- Guides one side of a sliding shelf in a vacuum drying chamber, and passes heat from the heated wall to the shelf.
- Chamber: flat steel side walls, 300 mm apart. They hold the vacuum and must not be pierced.
- Shelf: aluminium tray 294 mm wide, 285 mm long and 16 mm high, its rear edge on the back wall.
- Room along the wall: from the back wall to a gasket's tongue 292 mm in front of it.
- Load: 100 N on the shelf. Drawn out 200 mm, it must not tip: its rear end then lifts with 29 N on each side, and its weight bears with 79 N on each front end.
- Up to 250 °C, in vacuum, with solvent vapour; wiped with alcohol.
- Two sides and two levels make 4,000 a year.

A drawn shelf must be held from below and from above, so the rail is a channel. It is laser cut and bent from 1.5 mm stainless 304, welded to the wall without piercing it, and passivated.

Between its legs it is 18 mm high, which gives the 16 mm shelf 2 mm of play. The uprights leave 297 mm between them, or 1.5 mm at each side of the shelf.

The upper lip is 9 mm wide and covers the shelf's edge by 6 mm. It catches the rear end as it lifts.

The lower leg is much wider, 28 mm, because in a vacuum hardly any air circulates to carry heat across. It lies under the shelf for 25 mm, and heat passes over that area by contact, by radiation and through the thin air left in the gap.

At 284 mm long, the rail ends clear of the back wall and the gasket. Its strength at the front end, hot and with the shelf drawn out, is to be tested.

The part in build123d (millimetres):

```python
"""Rail. The wide leg carries heat to the shelf; the lip keeps a drawn shelf from tipping.

Its origin is on the side wall, level with the shelf's underside, at the middle of the rail's length: 148 mm in front of the back wall.
"""

from build123d import *

SHEET_T = 1.5
RAIL_W = 28
RAIL_LIP = 9
RAIL_GAP = 18
RAIL_L = 284


def nearest(shapes, point):
    return min(shapes, key=lambda shape: (shape.center() - Vector(point)).length)


def folded(plane, points, t, width):
    """Bent sheet, centred on the plane: the metal lies left of the line through the points; inside radius t."""
    line = [Vector(p) for p in points]
    left = [(b - a).normalized().rotate(Axis.Z, 90) for a, b in zip(line, line[1:])]
    other = [p + (m + n) * (t / (1 + m.dot(n))) for p, m, n in zip(line, left[:1] + left, left + left[-1:])]
    with BuildPart() as sheet:
        with BuildSketch(plane) as section:
            Polygon(*line, *other[::-1], align=None)
            for p, q, m, n in zip(line[1:], other[1:], left, left[1:]):
                outside, inside = (p, q) if m.cross(n).Z > 0 else (q, p)
                fillet(nearest(section.vertices(), inside), t)
                fillet(nearest(section.vertices(), outside), 2 * t)
        extrude(amount=width / 2, both=True)
    return sheet.part


t = SHEET_T

result = folded(Plane.XZ, [(RAIL_LIP, RAIL_GAP + t), (0, RAIL_GAP + t), (0, -t), (RAIL_W, -t)], t, RAIL_L)
```
